- Lifts one corner of a 39 g quadcopter; turns anticlockwise seen from above.
- Duty: 0.18 N of thrust at 33,000 rpm with 0.9 mN m; 46,000 rpm if unloaded.
- Datum: motor can's front face, z up along the shaft.
- Shaft: 0.8 diameter, plain, end at z 5.0. It must be replaceable by hand, without glue or screws.
- Motor holder: ring up to z 0.7, which the propeller must never rub.
- Room: tips within 28 mm of the axis, top below z 11.
- Folded for the pocket, it lies over a roof that reaches z 3.9 under the trailing edge at 15 mm radius and z 4.3 at the tip. A parallel propeller's axis is then 12.4 mm away, in a direction 38° from the blades.
- Quantity: 400,000 a year.

The folded position sets the height: the blades are centred at z 5.3, so that their low edges pass over the roof. The hub runs from z 1.3 to 8.3, and its bore ends at z 5.0. The shaft's end stops there, so a hard push cannot bring the hub onto the ring; 0.6 mm remains.

A round bore tight on a 0.8 mm shaft is hard to hold in moulded nylon. Three flats, 0.7 mm across, crush on the shaft instead and let the propeller be pulled off again.

Two blades reach 23 mm. The chord grows to 7.8 mm at 15 mm radius, then rounds off at the tip. The pitch falls from about 23 degrees at 4.5 mm radius to 14 at 15 mm, because the outer blade moves faster. Sections up to 0.9 mm thick let the mould fill.

Each blade pulls with about 14 N at 33,000 rpm. On 3 mm² at the root that is 5 MPa, and 9 MPa unloaded, which is low for PA6.

The model, in CadQuery:

```python
"""Propeller CCW. Turns anticlockwise, seen from above.
Here z is the height above the floor on which the quadcopter stands; the motor can's front face, the brief's z 0, lies at MOTOR_Z."""

import math

import cadquery as cq

MOTOR_Z = 23.2
SHAFT_D, SHAFT_L = 0.8, 5
HUB_BORE, SHAFT_CRUSH, HUB_VENT = 0.9, 0.1, 0.5  # three flats in the bore crush on the shaft
HUB_D, HUB_Z, HUB_TOP, HUB_ROUND = 3.9, 24.5, 31.5, 1.1
HUB_DISH_D, HUB_DISH_DEEP = 1.4, 0.15
BLADE_Z, BLADE_EDGE, BLADE_CAMBER = 28.5, 0.35, 0.04
BLADE = [  # radius, chord, height of the leading over the trailing edge, thickness; thick enough to fill
    (0.7, 3.3, 2.3, 0.9),
    (2, 4.2, 2.4, 0.9),
    (4.5, 5.6, 2.4, 0.9),
    (8, 6.8, 2.4, 0.85),
    (11.5, 7.6, 2.2, 0.8),
    (15, 7.8, 1.9, 0.8),
    (18, 7.3, 1.5, 0.75),
    (20.5, 5.8, 1, 0.7),
    (22, 3.8, 0.6, 0.6),
    (22.7, 2.1, 0.3, 0.5),
    (23, 0.7, 0.1, 0.4),
]


def drafted_radius(d, height, angle):
    """Radius of a disc of diameter d after a run of height with sides that lean in by angle."""
    return d / 2 - height * math.tan(math.radians(angle))


def camber_line(chord, rise, lift=0):
    """Trailing edge, middle and leading edge of a blade's section."""
    return (-chord / 2, BLADE_Z - rise / 2 + lift), (0, BLADE_Z + BLADE_CAMBER * chord + lift), (chord / 2, BLADE_Z + rise / 2 + lift)


def blade_section(radius, chord, rise, thickness):
    upper, lower = camber_line(chord, rise, BLADE_EDGE / 2), camber_line(chord, rise, -BLADE_EDGE / 2)
    return (
        cq.Workplane("YZ", origin=(radius, 0, 0))
        .moveTo(*upper[0])
        .threePointArc(camber_line(chord, rise, thickness / 2)[1], upper[2])
        .lineTo(*lower[2])
        .threePointArc(camber_line(chord, rise, -thickness / 2)[1], lower[0])
        .close()
        .val()
    )


hub = (
    cq.Workplane("XZ")
    .polyline([
        (0, HUB_Z),
        (drafted_radius(HUB_D, BLADE_Z - HUB_Z, 0.6), HUB_Z),
        (HUB_D / 2, BLADE_Z),
        (drafted_radius(HUB_D, HUB_TOP - BLADE_Z, 0.6), HUB_TOP),
        (0, HUB_TOP),
    ])
    .close()
    .revolve(360, (0, 0, 0), (0, 1, 0))
    .faces(">Z")
    .edges()
    .fillet(HUB_ROUND)
)

blade = cq.Workplane(obj=cq.Solid.makeLoft([blade_section(*row) for row in BLADE]))
propeller = blade.union(blade.rotate((0, 0, 0), (0, 0, 1), 180)).union(hub)

bore_depth = MOTOR_Z + SHAFT_L - HUB_Z  # the shaft's end stops on its floor, so the hub can't be pushed onto the motor holder's ring
hub_base = cq.Workplane("XY", origin=(0, 0, HUB_Z))
flats = hub_base.polygon(3, (SHAFT_D - SHAFT_CRUSH) / math.cos(math.pi / 3)).extrude(bore_depth)
bore = hub_base.circle(HUB_BORE / 2).extrude(bore_depth).intersect(flats)
vent = hub_base.circle(HUB_VENT / 2).extrude(HUB_TOP - HUB_Z)
dish = cq.Solid.makeCone(HUB_VENT / 4, HUB_DISH_D / 2, HUB_DISH_DEEP, cq.Vector(0, 0, HUB_TOP - HUB_DISH_DEEP))
lead_in = cq.Solid.makeCone((SHAFT_D + 0.5) / 2, drafted_radius(SHAFT_D + 0.5, 0.6, 30), 0.6, cq.Vector(0, 0, HUB_Z))

result = propeller.cut(bore).cut(vent).cut(dish).cut(lead_in)
```
